A rover's solar cells sit on a 2 mm circuit board, 393 mm long and 260 mm wide, and they crack if the board bends. Design the stiffener that goes under it; we need four a year.

The origin is the middle of the board's front edge, x rearward. The board is held by M3 screws to four posts at x = 116 and 254, y = ±43; each post ends 6 mm under the board, in a face 6 mm across. A camera mast rises through a notch in the board, 72 mm wide and reaching back to x = 70. A plug hangs under the board at x = 330, y = 22. The body's roof is 10 mm below the board, with rubber grommets standing 1.5 mm proud at the posts.

Someone will lean a hand on the panel, 50 N anywhere. The underside is open to fingers, and every gram sits high on the vehicle.

A full plate would be heavy, so this is a grid of ribs, 8 mm wide and 6 mm high, laser-cut in one piece from 5052 plate and bonded to the board. At 6 mm it leaves 4 mm over the roof and clears the grommets.

Ribs run through all four posts in both directions, so each 3.2 mm screw hole lies in a crossing, where the metal is widest. The outer ribs stand 20 mm in from the board's edge. The grid is open at the front between the two middle ribs, which leaves 78 mm for the mast, and the plug hangs in an open bay.

With 50 N at the middle of the rear edge, each middle rib takes 25 N at 135 mm from its crossing: 3,375 / 48 = 70 MPa. A corner could put 140 MPa into one rib, plus twist, so that case needs a test.

5052-H32 yields at about 190 MPa, but the cells mind the bend, not the stress in the ribs. The posts stand 138 mm apart and the rear edge lies 139 mm behind them, so without the board's help that edge sinks 25 × 139² × (138 + 139) / (3 × 70,000 × 144) = 4.4 mm. Between the ribs the 2 mm board bends alone, over a bay of 130 × 78 mm and for 42 mm from the cross rib forward to the notch. How much bend the cells stand isn't known: load a panel with its cells on, 50 N at the rear edge, at each corner, in the middle of that bay and at the notch's rear end, before the grid is settled. The posts fix the ribs' height at 6 mm, so if cells crack, the grid needs wider ribs or more of them, clear of the mast and the plug.

Inside corners have 6 mm radii, and the underside's edges are chamfered 0.3 mm for fingers.

The model, in CadQuery:

```python
"""Panel frame. A grid of ribs bonded under the board, open round the mast, that keeps a hand's load off the cells.
x and y start at the middle of the board's front edge; z = 0 is the ribs' underside, and the board lies on top at z = 6."""

import cadquery as cq

SIDES = (-1, 1)  # left, right
EDGE = 0.3
PANEL_X = -150
CELL = (23, 43)
ROWS = 17
STRINGS = 6
PANEL_RIM = 1
NOTCH_L = 70
PANEL_L, PANEL_W = ROWS * CELL[0] + 2 * PANEL_RIM, STRINGS * CELL[1] + 2 * PANEL_RIM
POSTS = [(PANEL_X + PANEL_RIM + row * CELL[0], side * CELL[1]) for row in (5, 11) for side in SIDES]
RIB_W, RIB_H, RIB_INSET, RIB_R, PANEL_HOLE = 8, 6, 20, 6, 3.2  # frame under the panel


def shifted(points, dx, dy=0):
    return [(x + dx, y + dy) for x, y in points]


length, width = PANEL_L - 2 * RIB_INSET, PANEL_W - 2 * RIB_INSET
posts, rim = shifted(POSTS, -PANEL_X), (width - RIB_W) / 2
xs = [RIB_INSET + RIB_W / 2, posts[0][0], posts[-1][0], RIB_INSET + length - RIB_W / 2]
ys = [-rim, -CELL[1], CELL[1], rim]

frame = cq.Workplane("XY").center(PANEL_L / 2, 0).rect(length, width).extrude(RIB_H)
for x0, x1 in zip(xs, xs[1:]):
    for y0, y1 in zip(ys, ys[1:]):
        frame = frame.cut(
            cq.Workplane("XY")
            .center((x0 + x1) / 2, (y0 + y1) / 2)
            .rect(x1 - x0 - RIB_W, y1 - y0 - RIB_W)
            .extrude(RIB_H)
        )
frame = frame.cut(cq.Workplane("XY").rect(2 * NOTCH_L, 2 * CELL[1] - RIB_W).extrude(RIB_H))
frame = frame.edges("|Z").fillet(RIB_R)
frame = frame.faces("<Z").edges().chamfer(EDGE)
frame = frame.cut(cq.Workplane("XY").pushPoints(posts).circle(PANEL_HOLE / 2).extrude(RIB_H))

result = frame
```
